A brittle ferrite magnet has to be kept in place beside a clutch's armature, between a steel flange and a steel pole plate. The holder also sets the plate's height, which is the armature's stop. Datum: the magnet's centre on the flange; x points away from the clutch's axis.

- Magnet: 20 mm along x, 25 mm across, 8.8 mm high. It must never be clamped.
- Plate: 9 mm above the flange.
- Two rivets, 6.4 mm thick, at (4.5, −17.5) and (−6, 17.5), each clamping with about 1 kN.
- The armature's edge moves at x = −14.2; the flange ends at x = 13.
- No flux may leak through the holder from plate to flange.
- Up to 100 °C, wet and dusty.
- 40,000 a year.

The holder is a spacer with a pocket, and must not be magnetic. I mould it in PA6 with 30 % glass, which is stiff enough to carry the rivets' force when hot.

It is 9 mm high, so the magnet has 0.2 mm of air above it and the holder alone takes the clamping. The pocket goes right through, 20.5 by 25.5 mm at the flange. With 0.6° of draft it still leaves about 0.15 mm a side at the top.

The body is 23.5 by 33 mm, which keeps it 2.5 mm from the armature and inside the flange's edge. Its long walls are 1.5 mm thick. The rivets sit partly outside this outline, so each gets a 9 mm boss with a 6.8 mm hole. Their force goes straight down through these bosses instead of bending the walls. The mould parts at the underside, and one core forms pocket and holes, so it needs no slides.

The part in CadQuery (millimetres):

```python
"""Magnet holder."""

import cadquery as cq

DRAFT = 0.6  # degrees, on mouldings
PLATE_RIVETS = [(97.5, -17.5), (87, 17.5)]
MAGNET_R = 93
MAGNET_L = 20
MAGNET_W = 25
HOLDER_L, HOLDER_W, HOLDER_H, HOLDER_BOSS_D = 23.5, 33, 9, 9
BRAKE_HOLE = 6.6
HOLDER_RIVETS = [(x - MAGNET_R, y) for x, y in PLATE_RIVETS]


def holder_rooms():
    """The magnet's pocket and the two rivet holes."""
    pocket = cq.Sketch().rect(MAGNET_L + 0.5, MAGNET_W + 0.5).vertices().fillet(0.8).reset()
    return (
        cq.Workplane("XY")
        .placeSketch(pocket)
        .extrude(HOLDER_H, taper=DRAFT)
        .pushPoints(HOLDER_RIVETS)
        .circle(BRAKE_HOLE / 2 + 0.1)
        .extrude(HOLDER_H, taper=DRAFT)
    )


outline = cq.Sketch().rect(HOLDER_L, HOLDER_W).vertices().fillet(1).reset()
holder = (
    cq.Workplane("XY")
    .placeSketch(outline)
    .extrude(HOLDER_H, taper=DRAFT)
    .pushPoints(HOLDER_RIVETS)
    .circle(HOLDER_BOSS_D / 2)
    .extrude(HOLDER_H, taper=DRAFT)
    .cut(holder_rooms())
)

result = holder
```
